- Job: the fixed toothed ring of a 50:1 strain wave reducer. A flexible ring with 100 outside teeth is pressed into it at two opposite places and must fall back two teeth per input turn.
- Datum: the joint face against the bearing's inner ring, forward positive.
- Inner ring: 38 H6 seat, 2.5 deep, around the axis; twelve M3 threads on a 44 circle. The customer's bolts use eight; every third is free for fixing this part. An O-ring round the seat seals on the joint face.
- Customer's flange: lies flat at +6, centred on 50 h6. Nothing may stand above that face.
- Flexible teeth: from -1.5 to +6. Tip radius 17.70, root 17.25 when round; 0.55 thick at radius 17.475, flanks 25°. They are pushed out 0.3 on the long axis.
- Load: 35 Nm at most, plus 2,500 N sideways and 75 Nm of tilt, in grease.
- 5,000 a year.

Two teeth more than the flexible ring makes 102. Their tips stand at radius 17.65, so the pushed-out teeth engage 17.70 + 0.3 - 17.65 = 0.35 mm. The roots, at 18.10, leave 0.1 mm over those teeth.

I use forged 42CrMo4, tempered and then turned. The teeth run straight through, so a broach can cut them, and a chamfer at the back leads the flexible teeth in.

A spigot of 37.99 js6, 2 mm long, centres the ring with 0.002 to 0.034 mm of play. Only 0.9 mm of wall is left between it and the tooth roots.

Four M3 cap screws hold the ring. Their heads are 3 mm high and sit in pockets 3.3 mm deep, open to the rim, which keeps them 0.3 mm below the customer's flange. The other eight places are plain 3.5 mm holes.

The model, in FreeCAD:

```python
"""Circular spline. +Z points forward, and the joint face, the brief's zero, lies at z = 17.5."""

import FreeCAD as App
import Part
from FreeCAD import Vector
from math import cos, radians, sin, tan

EDGE = 0.3  # lead-in on pilots and outside edges
HOLE_EDGE = 0.15  # chamfer at the mouth of a hole
BOLT_HOLE = 3.5  # for the host's M3 bolts
INNER_FACE = 17.5
FRONT_FACE = 23.5
SPLINE_D = 50
SPLINE_PCD, SPLINE_PLACES = 44, 12
FRONT_SCREWS = 4
POCKET_WIDTH, POCKET_DEPTH = 6.2, 3.3
SPIGOT_SEAT_D, SPIGOT_LENGTH, SPIGOT_PLAY = 38, 2, 0.01  # js6 in an H6 seat; it centres the teeth on the bearing
SPIGOT_D = SPIGOT_SEAT_D - SPIGOT_PLAY
SPIGOT_END = INNER_FACE - SPIGOT_LENGTH
FLEX_BORE = 33.9
TOOTH_RIM = 0.3
FLEX_TEETH, SPLINE_TEETH = 100, 102
DEFLECTION = 0.3  # the oval stands so far outside its mean circle on the long axis
TOOTH_HEIGHT, TIP_CLEARANCE, FLANK_ANGLE = 0.45, 0.1, 25
TIP_RELIEF, TIP_RELIEF_R, TIP_RELIEF_ARC = 0.15, 0.8, 20  # each flank's top curves away, so the tips enter mesh 0.01 clear
FLANK_ROOM = 0.002  # a side on the long axis, and none 7 degrees from it; cams are picked by their lift for a light preload
FLEX_ROOT_R = FLEX_BORE / 2 + TOOTH_RIM
FLEX_PITCH_R = FLEX_ROOT_R + TOOTH_HEIGHT / 2
HALF_TOOTH = FLEX_PITCH_R * sin(radians(90 / FLEX_TEETH))  # tooth and gap are alike at half height
SPLINE_TIP_R = FLEX_ROOT_R + DEFLECTION + TIP_CLEARANCE
SPLINE_ROOT_R = SPLINE_TIP_R + TOOTH_HEIGHT
ORIGIN, Z_AXIS = Vector(0, 0, 0), Vector(0, 0, 1)


def tooth_gap(root_r, pitch_r, half, angle):
    """One gap between teeth, on X and twice half wide at pitch_r: a full round root, straight flanks, and arcs that relieve the tips."""
    way, lean = (1 if pitch_r > root_r else -1), radians(angle)
    radius = (half - abs(pitch_r - root_r) * tan(lean)) / tan(radians(45 - angle / 2))
    rise, across = radius * (1 - sin(lean)), radius * cos(lean)
    straight = TOOTH_HEIGHT - TIP_RELIEF - rise

    root_end = Vector(root_r + way * rise, across, 0)
    flank_end = root_end + Vector(way * straight, straight * tan(lean), 0)

    def relief(turn):
        end = lean + radians(turn)
        return flank_end + Vector(way * (sin(end) - sin(lean)), cos(lean) - cos(end), 0) * TIP_RELIEF_R

    upper = [root_end, flank_end, relief(TIP_RELIEF_ARC / 2), relief(TIP_RELIEF_ARC)]
    lower = [Vector(p.x, -p.y, 0) for p in upper]
    edges = [
        Part.Arc(lower[0], Vector(root_r, 0, 0), upper[0]).toShape(),
        Part.LineSegment(upper[0], upper[1]).toShape(),
        Part.Arc(upper[1], upper[2], upper[3]).toShape(),
        Part.LineSegment(upper[3], lower[3]).toShape(),
        Part.Arc(lower[3], lower[2], lower[1]).toShape(),
        Part.LineSegment(lower[1], lower[0]).toShape(),
    ]
    return Part.Face(Part.Wire(edges))


def spline_gap():
    """It takes a flexspline tooth that is pushed out by the deflection."""
    return tooth_gap(SPLINE_ROOT_R, FLEX_PITCH_R + DEFLECTION, HALF_TOOTH + FLANK_ROOM, FLANK_ANGLE)


def polar(shape, count):
    """Copies of the shape, evenly spaced around Z."""
    return [shape.rotated(ORIGIN, Z_AXIS, i * 360 / count) for i in range(count)]


# Ring and spigot, bored to the tooth tips
section = [
    (SPLINE_TIP_R, SPIGOT_END + EDGE),
    (SPLINE_TIP_R, FRONT_FACE),
    (SPLINE_D / 2 - EDGE, FRONT_FACE),
    (SPLINE_D / 2, FRONT_FACE - EDGE),
    (SPLINE_D / 2, INNER_FACE + EDGE),
    (SPLINE_D / 2 - EDGE, INNER_FACE),
    (SPIGOT_D / 2, INNER_FACE),
    (SPIGOT_D / 2, SPIGOT_END + EDGE),
    (SPIGOT_D / 2 - EDGE, SPIGOT_END),
    (SPLINE_TIP_R + EDGE, SPIGOT_END),  # lead-in for the flexspline's teeth
]
points = [Vector(r, 0, z) for r, z in section]
spline = Part.Face(Part.makePolygon(points + points[:1])).revolve(ORIGIN, Z_AXIS, 360)

# Teeth
gap = spline_gap().translated(Vector(0, 0, SPIGOT_END)).extrude(Vector(0, 0, FRONT_FACE - SPIGOT_END))
spline = spline.cut(polar(gap, SPLINE_TEETH))

# Screw pockets, open to the outside
floor = FRONT_FACE - POCKET_DEPTH
pocket_r, outside = SPLINE_PCD / 2, SPLINE_D / 2 + 1
start = Vector(pocket_r, -POCKET_WIDTH / 2, floor)
end = Vector(pocket_r, POCKET_WIDTH / 2, floor)
round_end = Part.Arc(start, Vector(pocket_r - POCKET_WIDTH / 2, 0, floor), end).toShape()
sides = Part.makePolygon([
    end,
    Vector(outside, POCKET_WIDTH / 2, floor),
    Vector(outside, -POCKET_WIDTH / 2, floor),
    start,
])
pocket = Part.Face(Part.Wire([round_end] + sides.Edges)).extrude(Vector(0, 0, POCKET_DEPTH))
spline = spline.cut(polar(pocket, FRONT_SCREWS))

# Bolt holes
sink_r = BOLT_HOLE / 2 + HOLE_EDGE
hole = Part.makeCylinder(BOLT_HOLE / 2, FRONT_FACE - INNER_FACE, Vector(SPLINE_PCD / 2, 0, INNER_FACE))
sink = Part.makeCone(0, sink_r, sink_r, Vector(SPLINE_PCD / 2, 0, FRONT_FACE - sink_r))
spline = spline.cut(polar(hole.fuse(sink), SPLINE_PLACES))

result = spline
Part.show(result)
```
